Front half of the hood over a spray arm's breakaway elbow; it turns with the elbow's block. A rear half meets it in a plane 20 mm behind the roll axis.

Datum: the roll axis (along x) at the block's inner face; z up, front is −y.
- Block top: z = 27.5, with M5 threads at x = 30 and 128, y = 0.
- A switch reaches to y = −58.5.
- The hood rolls ±45° under a plate at z = 67.5, whose screw heads hang down to z = 64.7.
- The leg hangs from a pin at x = 98.5, z = −154. It is 108 mm thick, leans 20° outward and must swing 45° either way.
- A fixed stop reaches to x = 12. At full roll it sweeps the hood's top between y = −46 and −20.
- The neighbouring arm hood is 126 mm wide, its top at z = 29.
- Spray and detergent; 200 a year.

Two things squeeze this hood: the switch from inside and the plate overhead. At 63 mm from axis to outer face, 1.52 mm sheet leaves 3 mm beside the switch. Rolled to 45°, its corner still passes the plate by almost 4 mm, but the screw heads under it by only 0.9 mm; check that gap on the first machine. It also lines up with the arm's hood.

Stainless 304, laser-cut, folded and painted, suits a thin shell in constant spray. The shell combines a cheek, most of the top and a sloping nose. It is butt-welded to the rear half along the seam. As that seam lies 20 mm behind the axis, both screw holes fall in this half.

The nose ends 175 mm below the top. Swung out by 45°, the leg then passes its edge with about 18 mm. The underside is open for the leg's movement. A notch 14 mm deep and 37 mm wide in the top clears the fixed stop. The cheek has three slots of 135 × 11 mm.

CAD program (build123d, mm):

```python
"""Front half of the elbow hood. Here x counts from the arm's pivot: the brief's datum lies at x = 1011.53, y = 0, z = -111."""

from build123d import *

T_HOOD = 1.52
T_PLATE = 9.53
HOOD_W = 126
HOOD_TOP = -82
HOOD_BOTTOM = -182
ELBOW_TOP, ELBOW_TIP, ELBOW_HEEL, ELBOW_CROOK = 1200, (1292, -330), (1082, -350), 990
ARM_END = 994
ROLL_GAP = 2
TRACK_T = 6
TRACK_FACE = T_PLATE + TRACK_T
KNUCKLE_X = ARM_END + TRACK_FACE + ROLL_GAP
ELBOW_SCREWS = (30, 128)
ROLL_STOP_OUT = 14
X, Y, Z = Vector(1, 0, 0), Vector(0, 1, 0), Vector(0, 0, 1)
CUT = Mode.SUBTRACT


def at(origin, z=Z, x=None):
    """A place with its own z, and its own x where that matters."""
    return Plane(origin, x_dir=x or (Y if abs(Vector(z).X) > 0.99 else X - Vector(z) * Vector(z).X), z_dir=z).location


def front(y):
    """The plane at y, with coordinates x and z; it extrudes toward the viewer."""
    return Plane.XZ.offset(-y)


def outline(corners, plane=Plane.XY):
    """A polygon; a third number rounds its corner."""
    with BuildSketch(plane) as sketch:
        with BuildLine():
            Polyline([c[:2] for c in corners], close=True)
        make_face()
        for corner in corners:
            if len(corner) > 2:
                fillet(sketch.vertices().sort_by_distance((*corner[:2], 0))[0], corner[2])
    return sketch.sketch


def folded(line, thickness, plane, radius=None):
    """The section of a bent sheet, which lies to the left of the line; a third number is that bend's own inside radius."""
    points = [Vector(p[:2]) for p in line]
    ways = [(b - a).normalized() for a, b in zip(points, points[1:])]
    near, far = [], []
    for given, p, before, after in zip(line, points, [ways[0], *ways], [*ways, ways[-1]]):
        inside = given[2] if len(given) > 2 else radius or thickness
        q = p + Z.cross(before + after) * (thickness / (1 + before.dot(after)))
        turn = before.cross(after).Z
        near.append((p.X, p.Y, inside + thickness * (turn > 0)) if abs(turn) > 0.01 else (p.X, p.Y))
        far.append((q.X, q.Y, inside + thickness * (turn < 0)) if abs(turn) > 0.01 else (q.X, q.Y))
    return outline(near + far[::-1], plane)


def prism(corners, plane, amount, mode=Mode.ADD):
    extrude(outline(corners, plane), amount, dir=plane.z_dir, mode=mode)


def block(x0, x1, y0, y1, z0, z1, mode=Mode.ADD):
    with Locations((x0, y0, z0)):
        Box(x1 - x0, y1 - y0, z1 - z0, align=Align.MIN, mode=mode)


def holes(diameter, starts, way, depth):
    with Locations([at(p, way) for p in starts]):
        Cylinder(diameter / 2, depth, align=(Align.CENTER, Align.CENTER, Align.MIN), mode=CUT)


def hood_channel(start, end):
    low, half = ELBOW_HEEL[1] - 5, HOOD_W / 2
    extrude(folded([(half, low), (half, HOOD_TOP), (-half, HOOD_TOP), (-half, low)], T_HOOD, Plane.YZ.offset(start)), end - start, dir=X)


def crook(x):
    """The height of the elbow's inner edge."""
    return HOOD_BOTTOM + (x - ELBOW_CROOK) * (ELBOW_HEEL[1] - HOOD_BOTTOM) / (ELBOW_HEEL[0] - ELBOW_CROOK)


rear = False

slope = (ELBOW_TIP[0] - ELBOW_TOP) / (HOOD_TOP - ELBOW_TIP[1])
with BuildPart() as hood:
    hood_channel(KNUCKLE_X, ELBOW_TIP[0])
    prism([(KNUCKLE_X, 0), (KNUCKLE_X, crook(KNUCKLE_X)), (*ELBOW_HEEL, 6), (*ELBOW_TIP, 6), (ELBOW_TOP + 8 * slope, HOOD_TOP - 8), (ELBOW_TOP - 6, HOOD_TOP - 8), (ELBOW_TOP - 6, 0)],
          front(HOOD_W), 2 * HOOD_W, Mode.INTERSECT)
    extrude(folded([(ELBOW_TOP + 175 * slope, HOOD_TOP - 175), (ELBOW_TOP, HOOD_TOP), (ELBOW_TOP - 20, HOOD_TOP)], T_HOOD, Plane.XZ), HOOD_W / 2 - 4, both=True)
    with BuildSketch(front(HOOD_W)):
        with Locations([(1135 + 18 * k, -233 - 33 * k) for k in range(3)]):
            SlotOverall(135, 11)
    extrude(amount=2 * HOOD_W, mode=CUT)
    holes(6, [(KNUCKLE_X + x, 0, HOOD_TOP) for x in ELBOW_SCREWS], -Z, T_HOOD)
    block(KNUCKLE_X, KNUCKLE_X + ROLL_STOP_OUT, -51, -14, HOOD_TOP - T_HOOD, HOOD_TOP, CUT)  # clears the roll stop
    split(bisect_by=front(20), keep=Keep.BOTTOM if rear else Keep.TOP)

result = hood.part
```
